The right front leg of a field robot hangs in an aluminium bracket. This part braces the leg's inner side against the bracket's top plate.

- Datum: leg axis at the roof's underside; x outboard, y forward, z up.
- Leg: 50 mm square, coated, and pushed in from below once the bracket is complete.
- Bracket's rear plate: front face at y = -25, inboard to x = -50, down to z = -395. The part is joined to it.
- Top plate: underside at z = -8, solid round x = -125, y = 200. The part is joined to it there.
- Screws under the top plate at y = 222: M8 heads at x = 0 and -170, and a thumb screw of 22 mm diameter at x = -45, turned by hand.
- Load: 600 N fore and aft at z = -355, reversing.
- People handle the leg when they change its setting.
- 12 a year.

Run straight forward, the brace would end less than 4 mm from the thumb screw, and no finger could turn it. So the sheet bends 30° inward just ahead of the leg and meets the top plate between the thumb screw and the inner M8 screw. That also braces the leg sideways.

The foot is 80 mm high and stands 1.2 mm off the leg, which leaves room for coating and weld pull.

The sloping band is about 385 mm long and runs 144 mm forward, so 600 N becomes 600 × 385 / 144 = 1.6 kN along it. Buckling decides the thickness: at 38 mm width, 3 mm sheet with fixed ends gives way at about that load, while 5 mm holds over 6 kN.

It is laser-cut from 5052, which bends and welds well, and bent once at 7.5 mm inside radius. Its cut edges are broken by 0.3 mm for the hands.

The part in FreeCAD (millimetres):

```python
"""Right front strut."""

import math
import FreeCAD as App
import Part
from FreeCAD import Vector

ROOF_L = 1700
BEAM = 50
END_BEAM_Y = (ROOF_L - BEAM) / 2
BRACKET_T, BRACKET_R, BRACKET_H, TOP_PLATE_T = 5, 7.5, 395, 8
EDGE_BREAK = 0.3  # on the cut edges that a hand meets, where a piece is too long to be tumbled
STRUT_W, STRUT_FOOT_H, STRUT_ANGLE = 28, 80, 30
LEG_PLAY = 1.2  # between leg and strut, for four coats of powder, the tube's tolerance and the pull of the welds
FRONT_LEG = 50
AXLE_Y = 603
FRONT = (FRONT_LEG, END_BEAM_Y - AXLE_Y)


def polar(r, angle):
    return r * math.cos(math.radians(angle)), r * math.sin(math.radians(angle))


def prism(points, direction):
    """A closed outline, extruded."""
    return Part.Face(Part.makePolygon(points + points[:1])).extrude(direction)


def rounded(solid, middle, radius):
    """The solid with a fillet on the edge that has its middle here."""
    return solid.makeFillet(radius, [e for e in solid.Edges if e.CenterOfMass.distanceToPoint(middle) < 0.01])


def strut_blank(leg, ahead):
    """A foot beside the leg's inner face, bent to reach forward and inward to the top plate."""
    half, foot = leg / 2, -BRACKET_H
    knee, lead = Vector(-half - LEG_PLAY, half + 6, 0), BRACKET_R + BRACKET_T
    way = Vector(*polar(1, 90 + STRUT_ANGLE), 0)
    across = Vector(-way.y, way.x, 0) * BRACKET_T
    reach = (ahead - 5 - knee.y) / way.y

    # the foot, with its bend
    up = Vector(0, 0, foot)
    start, end = Vector(knee.x, -half, 0), knee + way * lead
    inner_knee = knee + Vector(-BRACKET_T, -BRACKET_T * math.tan(math.radians(STRUT_ANGLE / 2)), 0)
    section = [start, knee, end, end + across, inner_knee, start + Vector(-BRACKET_T, 0, 0)]
    base = prism([p + up for p in section], Vector(0, 0, STRUT_FOOT_H))
    mid_height = Vector(0, 0, foot + STRUT_FOOT_H / 2)
    base = rounded(base, knee + mid_height, BRACKET_R + BRACKET_T)
    base = rounded(base, inner_knee + mid_height, BRACKET_R)

    # the arm, from the bend to the top plate
    def at(along, z):
        return knee + way * along + Vector(0, 0, z)

    toe, crook = at(lead + 20, foot), at(lead + 10, foot + STRUT_FOOT_H)
    arm = prism([at(lead, foot), toe, at(reach, -TOP_PLATE_T), at(reach - 1.5 * STRUT_W, -TOP_PLATE_T), crook, at(lead, foot + STRUT_FOOT_H)], across)
    arm = rounded(arm, toe + across * 0.5, 4)
    arm = rounded(arm, crook + across * 0.5, 6)

    return base.fuse(arm).removeSplitter()


blank = strut_blank(*FRONT)
thickness = BRACKET_T


def across(edge):
    return abs(edge.Length - thickness) < 0.001


cut_faces = [face for face in blank.Faces if sum(map(across, face.Edges)) >= 2 and face.Area < thickness * face.OuterWire.Length / 2]
result = blank.makeChamfer(EDGE_BREAK, [edge for face in cut_faces for edge in face.Edges if not across(edge)])
Part.show(result)
```
